- Job: lower side member of a seabed instrument frame; one on the left and one on the right.
- Datum: the front corner's vertical axis. The rear corner's axis is 480 mm behind it.
- Each corner has a 32.3 mm socket, from 20 to 80 mm from its axis, with a 2.3 mm hole in its top 52 mm from the axis and a 12 mm air passage in its floor.
- A fitting of the same bore surrounds the sill from 264 to 316 mm. It has a 2.3 mm hole on top at 290 mm, and there a hollow cross member joins on the inner side. Air from that member must escape through the sill.
- Load: 450 N downward at 290 mm, in a deck knock.
- Sea water to 610 bar. The inside must flood, and glue fills the sockets.
- Six a year.

The sockets settle the outside at 32 mm, which leaves 0.15 mm all round for glue. I take phenolic laminate tube with a 3 mm wall, because it doesn't corrode. Sawn to 440 mm, it reaches both socket floors, and its air leaves by their passages.

Between the corners, 450 N gives a moment of 450 × 290 × 190 / 480 = 52 N m. On a section modulus of 1,815 mm³ that is 28 MPa, or some 30 MPa with the pilot hole there, modest for a laminate, and the bonded fitting stiffens that spot.

Three 2.3 mm pilot holes in the top wall meet the holes in the fittings. Two 6 mm drains in the underside lie 88 mm from the corner axes, with their edges 5 mm clear of the sockets and their glue. At 290 mm a 6 mm hole crosses both side walls. Only the inner one passes air, but with both drilled the same piece fits left and right. All holes are drilled in one jig.

CAD program (FreeCAD, mm):

```python
"""Side sill. The origin is on the tube's axis at mid-length, 240 mm behind the front corner's axis; x points to the rear and z up."""

import FreeCAD as App
import Part
from FreeCAD import Vector

FRONT = Vector(0, -1, 0)  # one side of the sill as it lies here; the frame's front is toward -x
UP = Vector(0, 0, 1)
DOWN = Vector(0, 0, -1)
BOTH = (-1, 1)
CLEARANCE = 1  # the cutters start and end this far beyond the holes

DEPTH = 480
TUBE_D, TUBE_WALL = 32, 3
FOOT_ARM = 80
SOCKET_FLOOR = 20
DRAIN_D = 6
DRAIN_FROM_FITTING = 8
PILOT_D = 2.3
ARM_SIDE_SCREW = 52
CROSS_Y = 290


def pilot(x, out=UP, across=False, d=PILOT_D):
    depth = TUBE_D if across else TUBE_WALL + 2
    start = Vector(x, 0, 0) + out * (TUBE_D / 2 + CLEARANCE)
    return Part.makeCylinder(d / 2, depth + 2 * CLEARANCE, start, out * -1)


def drain(x, out=DOWN, across=False):
    return pilot(x, out, across, DRAIN_D)


length = DEPTH - 2 * SOCKET_FLOOR
holes = [pilot(s * (DEPTH / 2 - ARM_SIDE_SCREW)) for s in BOTH]
holes += [drain(s * (DEPTH / 2 - FOOT_ARM - DRAIN_FROM_FITTING)) for s in BOTH]
holes += [pilot(CROSS_Y - DEPTH / 2), drain(CROSS_Y - DEPTH / 2, FRONT, True)]

end = Vector(-length / 2, 0, 0)
axis = Vector(1, 0, 0)
tube = Part.makeCylinder(TUBE_D / 2, length, end, axis)
tube = tube.cut(Part.makeCylinder(TUBE_D / 2 - TUBE_WALL, length, end, axis))
for hole in holes:
    tube = tube.cut(hole)

result = tube
Part.show(result)
```
